- Holds an emergency-stop box out beside a vineyard robot, 1,100 mm above the ground, where a person in the alley can hit it.
- Datum: the rear face and outer vertical edge of a 3 mm steel end sheet on the robot. The sheet is flat and free for 60 mm inboard of that edge.
- The box's seat faces outward, parallel to the robot's side, 98 mm outboard of the edge.
- The box takes two M6 screws from outside, one above the other, 96 mm apart and 52 mm behind the sheet.
- The box is 70 mm wide and 114 mm tall over its ears.
- Load: a 300 N blow on the button, straight inward.
- Rain and copper sprays.
- 120 a year.

The blow lands 52 mm behind the sheet that carries the bracket, so it bends the outreaching leg with 300 N × 52 mm = 15.6 Nm. A leg 130 mm high and 3 mm thick has a section modulus of 195 mm³ and sees 80 MPa. Mild steel yields at 235, so S235 will do.

One laser-cut blank with a single bend gives both faces. The long leg is 155 mm: 98 mm of reach, and 57 mm that laps the end sheet for welding. The short leg runs 95 mm back, so the 70 mm box, centred at 52 mm, sits wholly on it. The height of 130 mm covers the box's ears.

The short leg's two free corners are rounded to 10 mm in the blank, and the edges are deburred. Square corners would be bare points of 3 mm steel at hand height, beside a button that people hit in haste. The box and its ears don't reach into these corners.

The screws come from outside and 3 mm is too thin for a good M6 thread, so the two holes are 9 mm and take rivet nuts after coating.

The model, in CadQuery:

```python
"""Stop bracket."""

import cadquery as cq

SHEET_T = 3
RIVET_D = 9
END_BOX_SPAN = 96
STOP_AT, STOP_BRACKET = (-52, 845, 1100), (95, 155, 130)  # the middle of the box's seat, from the sheet's rear face, the robot's middle and the ground; the bracket's short leg, long leg and height


def make_stop_bracket():
    """The end sheet's rear face is x = 0 and its outer edge y = -98; the box's seat is y = 0, and z = 0 is at mid-height, 1,100 above the ground."""
    back, reach, height = STOP_BRACKET
    t = SHEET_T
    rivets = (
        cq.Workplane("XZ")
        .pushPoints([(STOP_AT[0], s * END_BOX_SPAN / 2) for s in (-1, 1)])
        .circle(RIVET_D / 2)
        .extrude(10, both=True)
    )
    return (
        cq.Workplane("XY")
        .workplane(offset=-height / 2)
        .polyline([(0, -reach), (0, 0), (-back, 0), (-back, -t), (-t, -t), (-t, -reach)])
        .close()
        .extrude(height)
        .edges("|Z and >X and >Y")
        .fillet(2 * t)
        .edges(cq.selectors.NearestToPointSelector((-t, -t, 0)))
        .fillet(t)
        .cut(rivets)
        .edges("|Y and <X")
        .fillet(10)  # the short leg's free corners, at hand height
    )


result = make_stop_bracket()
```
